A carriage runs along a sloping beam, and one of these closes each of its two ends. Datum: the beam's lower front edge; u up its 45° front face, n out from that face, in mm.

1. It bolts flat to the end of the carriage casting, which spans n 22 to 40 and has M6 threads at n 31, u 170 and 290.
2. At the end of travel a damper pushes it toward the carriage with 290 N at u 170, n 105. A rubber buffer meets it at u 235, n 30.
3. An upper cover rests on its edge at n 197, with M4 screws at u 20 and 280.
4. A lower cover rests on a level edge 13 below the datum, with M4 screws 40 and 80 in front of it.
5. A bellows frame is taped on from n 137 to 161.5.
6. The beam must pass freely. 300 a year.

Two covers, a damper and a bellows all meet the carriage's end, and one flat plate can serve them if its outline follows the cover seats. It reaches from u −12 to 312 and up to n 197, with a nose at the lower front whose level edge carries the lower cover. The side toward the beam stays 22 mm off its face.

The M4 cover screws go into the plate's edge, so I take 10 mm of 6061-T6: it leaves 3 mm on each side of the thread.

The damper strikes 65 mm above the casting's top edge, a moment of 19 N·m. Over the 120 mm between the two M6 screws that is about 9 MPa. The plate pries about that edge, only 9 mm from the screws, so the screws see about 2,100 N together. Most of it falls on the one in line with the damper, and a single M6 can carry it all. The buffer strikes where the casting stands directly behind.

The outline is laser-cut and chamfered, and the holes are drilled and tapped in a jig.

The model, in OpenSCAD:

```openscad
// Cheek.

$fn = 96;

PITCH = 0.7;  // M4
CLEAR = 6.6;  // M6
PLATE = 10;
SHELL = 3;
PAD_GAP = 22;
PAD_WALL = 16;
PAD_FACE = PAD_GAP + PAD_WALL;  // from the beam's face to the machined seats on the carriage casting
SPOT = 2;  // depth of the machined seats on the castings
DECK_TOP = PAD_FACE + SPOT;
BEAM_Y = 1480;
SLANT = 45;
RAM_Y = 1430;
CHEEK_SCREW_US = [170, 290];
CHEEK_U = [-12, 312];
CHEEK_FRONT = -95;
YELLOW_N = 200;
YELLOW_SCREW_US = [20, 280];
PAN_Z = [-16, 17];
PAN_SCREW_YS = [-30, 10];
PAN_SEAT = PAN_Z[0] + SHELL;
CORNER = 4;
eps = 0.01;

function to_slope(back, up) =
    [back * cos(SLANT) + up * sin(SLANT), up * cos(SLANT) - back * sin(SLANT)];

// A polygon with every corner rounded, inner and outer.
module outline(points, radius) {
    offset(r = radius)
        offset(r = -2 * radius)
            offset(delta = radius)
                polygon(points);
}

// A hole down from the origin.
module drill(d, depth) {
    translate([0, 0, -depth])
        cylinder(d = d, h = depth + eps);
}

// A blind thread; its pilot runs three pitches deeper.
module tap(m, depth) {
    drill(m, depth);
    drill(m - PITCH, depth + 3 * PITCH);
}

module cheek() {
    low = CHEEK_U[0];
    high = CHEEK_U[1];

    difference() {
        rotate([90, 0, 90])
            linear_extrude(height = PLATE, center = true)
                outline([
                    [high, PAD_GAP],
                    [high, YELLOW_N - SHELL],
                    [low, YELLOW_N - SHELL],
                    [low, low - CHEEK_FRONT * sqrt(2)],
                    to_slope(CHEEK_FRONT, PAN_SEAT),
                    to_slope(-22, PAN_SEAT),
                    [PAD_GAP - 22 * sqrt(2), PAD_GAP]
                ], CORNER);

        // cheek bolts
        for (u = CHEEK_SCREW_US)
            translate([PLATE / 2, u, (PAD_GAP + DECK_TOP) / 2])
                rotate([0, 90, 0])
                    drill(CLEAR, PLATE + eps);

        // screws in the top edge
        for (u = YELLOW_SCREW_US)
            translate([0, u, YELLOW_N - SHELL])
                tap(4, 10);

        // pan screws, square to the sloping underside
        rotate([-SLANT, 0, 0])
            for (y = PAN_SCREW_YS)
                translate([0, y + RAM_Y - BEAM_Y, PAN_SEAT])
                    rotate([180, 0, 0])
                        tap(4, 10);
    }
}

cheek();
```
